Each of the twelve slots in a servo motor's stator needs insulation between its iron and coils of 1 mm enamelled wire, fed by a 230 V drive and running at about 120 °C. The stack is 50 mm long, with parallel teeth 7.2 mm wide every 30°; measured from the axis along a tooth, the back of its shoe lies at 27.2 mm and the slot's floor, square to the tooth, at 40.5 mm, and the mouth between shoes is 3 mm wide. A needle winds through that mouth, so it must stay open until the coils are wound; then a separator of the same film slides in, laps the liner by 1.5 mm behind each shoe and shuts the coils off from the mouth. At both ends, wire and iron must be at least 2.5 mm apart along the surface, beside plastic bridges 7.1 mm wide and 3.8 mm high on the teeth. That makes 240,000 a year.

Thickness here is lost to copper, so the liner is 0.25 mm PET film, which stands about 130 °C. It is cut on a steel-rule die and creased hot over a form.

- One piece runs from shoe tip to shoe tip: along the back of one shoe, down the tooth, across the floor and back up. No joint lies between wire and iron.
- It stops at the shoe tips, so the 3 mm mouth stays open for the needle. Past its edges the wire would be only about 1.2 mm from the shoes, so the slot isn't insulated until the separator is in.
- It lies 0.02 mm off the iron, enough to slide in endways.
- Creases have an inside radius of 0.25 mm, equal to the thickness, so the film isn't folded sharp.
- At 55.6 mm long it stands 2.8 mm out of each end, which gives the surface distance. That is 1 mm lower than the bridges, so the wire turns on plastic and not on the film's edge.

The model, in build123d:

```python
"""Slot liner. Lines a slot in one piece from shoe tip to shoe tip, and stands out of the stack at both ends."""

import math
from build123d import *

SHEET_T = 0.5
SHEETS = 100
STACK_L = SHEET_T * SHEETS
SLOTS, TOOTH_W, SLOT_MOUTH = 12, 7.2, 3
SHOE, YOKE = 27.2, 40.5  # from the axis to the back of a tooth's shoe, and to the slot's floor
PAPER = 0.25
PAPER_PLAY = 0.02
CREASE_R = 0.25
CUFF = 2.8


def polar(radius, angle):
    return radius * math.cos(math.radians(angle)), radius * math.sin(math.radians(angle))


def turned(point, angle):
    """A point of an outline, turned about the axis; it keeps its corner radius."""
    c, s = polar(1, angle)
    return (point[0] * c - point[1] * s, point[0] * s + point[1] * c, *point[2:])


def lean(height, angle):
    return height * math.tan(math.radians(angle))


HALF_SLOT = 180 / SLOTS


def beside_lane(x, width):
    """How far from a tooth's middle a lane of that width, down the middle of the slot, begins at x."""
    return lean(x, HALF_SLOT) - width / 2 / math.cos(math.radians(HALF_SLOT))


def across_slot(side):
    """A line beside the tooth on +x, and its mirror image beside the next, turned so that the slot's middle lies on +x."""
    half = [turned(p, -HALF_SLOT) for p in side]
    return [*half, *((x, -y) for x, y in reversed(half) if abs(y) > PAPER_PLAY)]


PAPER_L = STACK_L + 2 * CUFF
LINER_OFF = PAPER_PLAY + PAPER / 2  # from the iron to the middle of the liner's thickness
LINER_LINE = across_slot([(SHOE + LINER_OFF, beside_lane(SHOE, SLOT_MOUTH)), (SHOE + LINER_OFF, TOOTH_W / 2 + LINER_OFF),
                          (YOKE - LINER_OFF, TOOTH_W / 2 + LINER_OFF), (YOKE - LINER_OFF, lean(YOKE - LINER_OFF, HALF_SLOT))])
line = LINER_LINE

with BuildPart() as part:
    with BuildSketch():
        with BuildLine():
            FilletPolyline(*line, radius=CREASE_R + PAPER / 2)
        trace(line_width=PAPER)
    extrude(amount=PAPER_L / 2, both=True)

result = part.part
```
